Three lift pins rise 50 mm to take a wafer off a spindle, and one yoke, 200 a year, joins them to the air cylinder behind. From the spindle's axis, the pins have M3 threads and stand at 75 mm radius, one at the rear and the others 120° to each side; the cylinder's rod, 10 mm with an M6 thread, stands 92 mm behind; two ball bushes with 14.96 mm pilots 5 mm long sit 32 mm to each side and 88 mm behind, each with M3 screws 12 mm before and behind its centre. The yoke travels round a motor 124 mm across and past two water elbows that stand 50 to 65 mm in front of the axis and 25 to 35 mm to each side, a plate hangs 9 mm above the rod's end at full lift, and the cylinder may push with 157 N against a wafer that is still gripped.

The yoke has to reach round the motor, so it is a ring, but a closed one would strike the water elbows at the front. I cut it off 46 mm ahead of the axis, just past the front pins. It is milled from 6 mm aluminium plate, light to lift and easy to cut in this outline.

The ring's bore is 132 mm, which leaves 4 mm round the motor, and its band is 18 mm wide. If the wafer is still gripped and the pins share the push, each takes 157 / 3 = 52 N. With a lever of 75 mm that bends the band at 52 × 75 / (18 × 6² / 6) = 36 N/mm². Twist adds to it, but 6061-T6 yields at about 240.

A lug 88 mm wide at the rear holds the rod's screw between two 15 mm bush seats, so the guides stand close to the push. Six millimetres take the bushes' 5 mm pilots and leave 3 mm under the plate above. A cap head would hit it, so the M6 screw is countersunk.

The part in build123d (millimetres):

```python
"""Pin yoke."""

from math import cos, radians, sin
from build123d import *

UP = (0, 0, 1)
DOWN = (0, 0, -1)
RIGHT = (1, 0, 0)
BACK = (0, 1, 0)
CUT = Mode.SUBTRACT
STANDING = (Align.CENTER, Align.CENTER, Align.MIN)


def grid(xs, ys, zs):
    """Every point that the three coordinates, or lists of coordinates, give."""
    xs, ys, zs = (v if isinstance(v, (tuple, list)) else (v,) for v in (xs, ys, zs))
    return [(x, y, z) for x in xs for y in ys for z in zs]


def pair(half, centre=0):
    return (centre - half, centre + half)


def circle(d, count, start, z):
    return [(d / 2 * cos(radians(start + k * 360 / count)), d / 2 * sin(radians(start + k * 360 / count)), z) for k in range(count)]


CLEAR = {2: 2.2, 3: 3.4, 4: 4.5, 5: 5.5, 6: 6.6}
SUNK_HEAD = 2.24  # ISO 10642, in thread diameters
PIN_CIRCLE = 150
LIFT_PINS, YOKE_W, YOKE_MOUTH_Y = (PIN_CIRCLE, 3, 90), 18, -46
PIN_CYLINDER_Y = 92
YOKE_T = 6
GUIDE_X = 32
GUIDE_Y = 88
BUSH_D = 15
BUSH_SCREWS = grid(0, pair(12), 0)


def facing(point, way):
    """The place at a point whose z axis looks along way."""
    return Plane(origin=point, z_dir=way).location


def block(x, y, z, mode=Mode.ADD):
    with Locations((min(x), min(y), min(z))):
        Box(*(abs(b - a) for a, b in (x, y, z)), align=Align.MIN, mode=mode)


def bosses(d, points, way, length, mode=Mode.ADD):
    with Locations(*[facing(p, way) for p in points]):
        Cylinder(d / 2, length, align=STANDING, mode=mode)


def holes(d, points, way, depth):
    bosses(d, points, way, depth, CUT)


def countersinks(thread, points, way, depth):
    mouth = SUNK_HEAD * thread / 2
    holes(CLEAR[thread], points, way, depth)
    with Locations(*[facing(p, way) for p in points]):
        Cone(mouth, thread / 2, mouth - thread / 2, align=STANDING, mode=CUT)


def across(axis, at):
    """The sketch plane across an axis, and the axis. Sketch coordinates are y, z across X; x, z across Y; x, y across Z."""
    return {"X": (Plane.YZ.offset(at), RIGHT), "Y": (Plane.XZ.offset(-at), BACK), "Z": (Plane.XY.offset(at), UP)}[axis]


def outline(plane, corners):
    """A sketch through corners (u, v) or (u, v, radius)."""
    with BuildSketch(plane) as sketch:
        Polygon(*[c[:2] for c in corners], align=None)
        for u, v, radius in [c for c in corners if len(c) == 3]:
            fillet(sketch.vertices().sort_by_distance((u, v, 0))[0], radius)
    return sketch.sketch


def prism(axis, corners, span, mode=Mode.ADD):
    plane, way = across(axis, min(span))
    extrude(outline(plane, corners), amount=abs(span[1] - span[0]), dir=way, mode=mode)


def slab(axis, u, v, radius, span, mode=Mode.ADD):
    """A rectangle with round corners, extruded."""
    prism(axis, [(u[0], v[0], radius), (u[1], v[0], radius), (u[1], v[1], radius), (u[0], v[1], radius)], span, mode)


with BuildPart() as yoke:
    Cylinder((PIN_CIRCLE + YOKE_W) / 2, YOKE_T, align=STANDING)
    slab("Z", pair(GUIDE_X + 12), (50, PIN_CYLINDER_Y + 14), 10, (0, YOKE_T))
    fillet(yoke.edges().filter_by(Axis.Z).filter_by_position(Axis.Y, 60, 80), 8)
    holes(PIN_CIRCLE - YOKE_W, [(0, 0, 0)], UP, YOKE_T)
    block(pair(PIN_CIRCLE), (-PIN_CIRCLE, YOKE_MOUTH_Y), (0, YOKE_T), CUT)  # open to the front, past the water fittings
    holes(CLEAR[3], circle(*LIFT_PINS, 0), UP, YOKE_T)
    with Locations(*grid(pair(GUIDE_X), GUIDE_Y, 0)):
        holes(BUSH_D, [(0, 0, 0)], UP, YOKE_T)
        holes(3, BUSH_SCREWS, UP, YOKE_T)
    countersinks(6, [(0, PIN_CYLINDER_Y, YOKE_T)], DOWN, YOKE_T)

result = yoke.part
```
